Hinge pin for the folding propeller blades of an outdoor drone. It also holds the hinge together for life.

Datum: the bearing face of its lower head, z up along the hinge.
- Hub, z = 0 to 2.0 mm: hole 3.1 mm. The head sits below, in a recess 4.9 mm across and 1.0 mm deep, and may not stand out of it.
- Blade root in the gap from 2.0 to 4.8 mm: hole 3.15 mm. The blade must swing freely after assembly.
- Plastic cap from 4.8 to 6.3 mm: hole 2.3 mm, with a recess above, 5 mm across and 0.8 mm deep, for the closed end.
- The blade pulls sideways with 160 N, shared by hub and cap.
- Closing the joint must not split the cap.
- 16,000 a year.

A plain rivet would clamp the blade as it is set. This one has a shoulder: the shank is 2.95 mm across and 4.8 mm long, exactly to the cap's underside, so closing the end squeezes only the cap.

The 2.2 mm tail has a bore of 1.5 mm. Its 0.35 mm wall rolls outward under a small force, and the bore reaches just 0.3 mm into the cap, so the solid part below does not swell in the plastic. Across that solid part, half the blade's pull gives 80 / 3.8 = 21 MPa in shear.

Stainless 304 resists the weather. It is cold headed from wire, which suits 16,000 small pins a year, then annealed so that the tail rolls without cracking. The head is 4.6 mm across and 0.9 mm thick, and lies 0.1 mm inside the hub's face. The closed end is 3.4 mm across and 0.5 mm high, inside its recess.

CAD program (build123d, mm):

```python
"""Blade rivet. As set: the hollow tail is rolled over and draws the cap onto the shoulder, so the blade stays free."""

from build123d import *

HUB_T = 3
HUB_GAP = 2.8
CAP_T = 2.3
RIVET_D, RIVET_HEAD, RIVET_TAIL_D, RIVET_SET, RIVET_SEAT = 3, (4.6, 0.9), 2.2, (3.4, 0.5), (5, 0.8)
RIVET_BORE, RIVET_SINK = 1.5, 0.3  # the tail is semi-tubular: its bore, and how far that reaches into the cap
RIVET_PLAY = 0.05
BOTTOM = (Align.CENTER, Align.CENTER, Align.MIN)
TOP = (Align.CENTER, Align.CENTER, Align.MAX)


def rod(d, z0, z1, at=(0, 0)):
    return Solid.make_cylinder(d / 2, abs(z1 - z0), Plane((*at, min(z0, z1))))


RIVET_SHOULDER = HUB_T + HUB_GAP - RIVET_HEAD[1] - 0.1
RIVET_GRIP = RIVET_SHOULDER + CAP_T - RIVET_SEAT[1]


def rivet_shank(tail_top):
    with BuildPart() as rivet:
        Cylinder(RIVET_HEAD[0] / 2, RIVET_HEAD[1], align=TOP)
        fillet(rivet.edges().group_by(Axis.Z)[0], 0.3)
        Cylinder((RIVET_D - RIVET_PLAY) / 2, RIVET_SHOULDER, align=BOTTOM)
        Cylinder(RIVET_TAIL_D / 2, tail_top, align=BOTTOM)
        add(rod(RIVET_BORE, RIVET_GRIP - RIVET_SINK, tail_top), mode=Mode.SUBTRACT)
    return rivet.part


with BuildPart() as rivet:
    add(rivet_shank(RIVET_GRIP))
    with Locations((0, 0, RIVET_GRIP)):
        Cylinder(RIVET_SET[0] / 2, RIVET_SET[1], align=BOTTOM)
        Cylinder(RIVET_BORE / 2, RIVET_SET[1], align=BOTTOM, mode=Mode.SUBTRACT)
    fillet(rivet.edges().group_by(Axis.Z)[-1], 0.4)

result = rivet.part
```
